This part forms the front wall, floor and rear wall of a hydraulic unit's tank, which holds 135 L of oil, 294 mm deep, at up to 60 °C. Two end plates, 600 mm from front to back, close it with their inner faces 790 mm apart; its underside lies 65 mm above the ground, and 5 mm rails and the end plates' flanges, folded to a 5 mm inside radius, cover the wall tops at 466 mm. Measured from the tank's middle and the ground, the front takes a cleanout cover at 0/259 with a 280 mm way in and a 334 mm seal, a 40 mm drain boss for a G1/2 plug at 341/95, and a level gauge's M10 bolts at 341/309 and 341/389; 200 are made a year, without press tools.

One 4 mm S235 plate, laser cut with all its holes and folded into a U, has no weld along the floor's long edges, where the oil is deepest. The oil presses with 870 kg/m³ x 9.81 x 0.294 m = 2.5 kPa. A strip of floor spanning the 582 mm between the walls then sees about 40 MPa.

The U is 590 mm wide outside, so each end plate stands out 5 mm at front and rear and gives a fillet weld its corner. The walls' upper corners are rounded by 5 mm to fit into the end plates' folds.

The floor's folds have a 4 mm inside radius, so the wall is flat from 8 mm above the underside. The drain boss starts 2 mm higher and sits flat. The price is that the 19.25 mm drain hole begins 16 mm above the floor inside, and the last oil, about 7.5 L, must come out through the cleanout.

The model, in build123d:

```python
"""Tank shell. Front, floor and back in one U; the origin is under the middle of the floor."""

import math
from build123d import *

TANK_L = 800
SHELL_W = 590
FLOOR_Z, TANK_TOP = 65, 471
WALL, PLATE = 4, 5  # shell; end plates and rails. Inside bend radius is one thickness
INSIDE_L = TANK_L - 2 * PLATE
CLEANOUT_Z = 259
CLEANOUT_D = 280
LEVEL_X, LEVEL_Z, LEVEL_PITCH = 341, 349, 80
DRAIN_Z = 95
DRAIN_HOLE = 19.25
LEVEL_BOLTS = [LEVEL_Z - LEVEL_PITCH / 2, LEVEL_Z + LEVEL_PITCH / 2]
FRONT_HOLES = [(CLEANOUT_D, 0, CLEANOUT_Z), (DRAIN_HOLE, LEVEL_X, DRAIN_Z), *[(10.5, LEVEL_X, z) for z in LEVEL_BOLTS]]  # diameter, x, z
LOW = (Align.CENTER, Align.CENTER, Align.MIN)
CUT = Mode.SUBTRACT
Z = Vector(0, 0, 1)


def outline(points, plane=Plane.XY):
    """A face through points (u, v), or (u, v, corner radius)."""
    with BuildSketch(plane) as face:
        Polygon(*[p[:2] for p in points], align=None)
        for u, v, *radius in points:
            if radius:
                fillet(face.vertices().sort_by_distance((u, v, 0))[0], radius[0])
    return face.sketch


def strip(points, t, plane=Plane.XY):
    """The section of a sheet, t thick, that lies to the left of the line through points (u, v, radius on that line)."""
    ways = [(Vector(b[:2]) - Vector(a[:2])).normalized() for a, b in zip(points, points[1:])]
    far = []
    for p, before, after in zip(points, ways[:1] + ways, ways + ways[-1:]):
        corner = Vector(p[:2]) + Z.cross(before + after) * (t / (1 + before.dot(after)))
        far.append((corner.X, corner.Y, *[r - math.copysign(t, before.cross(after).Z) for r in p[2:]]))
    return outline([*points, *reversed(far)], plane)


def rod(d, start, end, mode=Mode.ADD):
    """A cylinder from one point to another."""
    way = Vector(end) - Vector(start)
    with Locations(Plane(Vector(start), z_dir=way)):
        Cylinder(d / 2, way.length, align=LOW, mode=mode)


w, h = SHELL_W / 2, TANK_TOP - PLATE - FLOOR_Z
with BuildPart() as shell:
    extrude(strip([(-w, h), (-w, 0, 2 * WALL), (w, 0, 2 * WALL), (w, h)], WALL, Plane.YZ), INSIDE_L / 2, both=True)
    fillet(shell.edges().filter_by(Axis.Y).group_by(Axis.Z)[-1], PLATE)  # follows the end plates' folds
    for d, x, z in FRONT_HOLES:
        rod(d, (x, -w, z - FLOOR_Z), (x, -w + WALL, z - FLOOR_Z), CUT)

result = shell.part
```
